Through the pressure seal of a subsea gripper, a rod carries the drive's force to the jaws over a 13.5 mm stroke. With the jaws shut, and measured back from the clevis' rear face, an 8 mm plain bush reaches from 1.5 to 11.5 mm, an 8 x 14 mm polyurethane lip seal from 34 to 38 mm, and the seal's cover ends at 48 mm. The drive nut must meet that cover when the jaws are fully open. The clevis has an M5 thread 6.5 mm deep, and the nut an M8 thread 9.5 mm deep. The rod never turns. The worst force is 1.15 kN, as the motor runs on against its buffer. Outside is sea water at up to 3.0 MPa; 40 rods a year.

The stroke fixes the working length: 48 + 13.5 = 61.5 mm from clevis to nut. Over all of it the rod is 7.95 mm, and ground where the seal runs, so the lip seal meets only smooth metal at both ends of the stroke, and the bush never meets a thread.

Stainless 316 suits a surface that is wet outside and must stay smooth. The rod is turned with a thread at each end: M5 for the clevis, and M8 over 8 mm for the nut. The M5 end is thinner than the ground part, so the front cap with its seal slides on over the M5 end, and a 0.6 mm chamfer leads the lip.

The weakest section is the 3.9 mm relief behind the M5 thread, which lets the clevis seat on the shoulder: 1,150 / 11.9 = 96 MPa, under half of the steel's yield.

CAD program (FreeCAD, mm):

```python
"""Push rod. Z points to the jaws; the clevis' rear face is at z = -14, with the rod drawn 1 mm forward of shut."""

import FreeCAD as App
import Part
from FreeCAD import Vector

PLUG_L = 19
CAP_SHOULDER = -38
CAP_INNER = CAP_SHOULDER - PLUG_L
PIN_Z = 5.5
STROKE = 13.5
SHUT = -1
CLEVIS_BACK = 19.5
CLEVIS_BRIDGE = 6.5
ROD_D = 8
ROD_THREAD_L = 8
STUD_RELIEF = 1.5
COVER_T = 2
BUFFER_T = 4
COVER_BACK = CAP_INNER - BUFFER_T - COVER_T
NUT_Z = COVER_BACK - STROKE - SHUT


def profile(*corners):
    """A half section to revolve about Z, through corners (diameter, z) or (diameter, z, chamfer)."""
    spots, points = [Vector(c[0] / 2, 0, c[1]) for c in corners], []
    for k, corner in enumerate(corners):
        near = (spots[k - 1], spots[(k + 1) % len(spots)])
        points += [spots[k] + (p - spots[k]).normalize() * corner[2] for p in near] if len(corner) == 3 else [spots[k]]
    return Part.Face(Part.makePolygon(points + [points[0]]))


ROD_RUN = ROD_D - 0.05
ROD_FRONT, ROD_BACK = PIN_Z - CLEVIS_BACK + CLEVIS_BRIDGE, NUT_Z - ROD_THREAD_L

shoulder = PIN_Z - CLEVIS_BACK
rod = profile((0, ROD_FRONT), (5, ROD_FRONT, 0.5), (5, shoulder + STUD_RELIEF), (3.9, shoulder + STUD_RELIEF), (3.9, shoulder), (ROD_RUN, shoulder, 0.6),
              (ROD_RUN, NUT_Z), (ROD_D, NUT_Z), (ROD_D, ROD_BACK, 0.8), (0, ROD_BACK)).revolve(Vector(0, 0, 0), Vector(0, 0, 1), 360)

result = rod
Part.show(result)
```
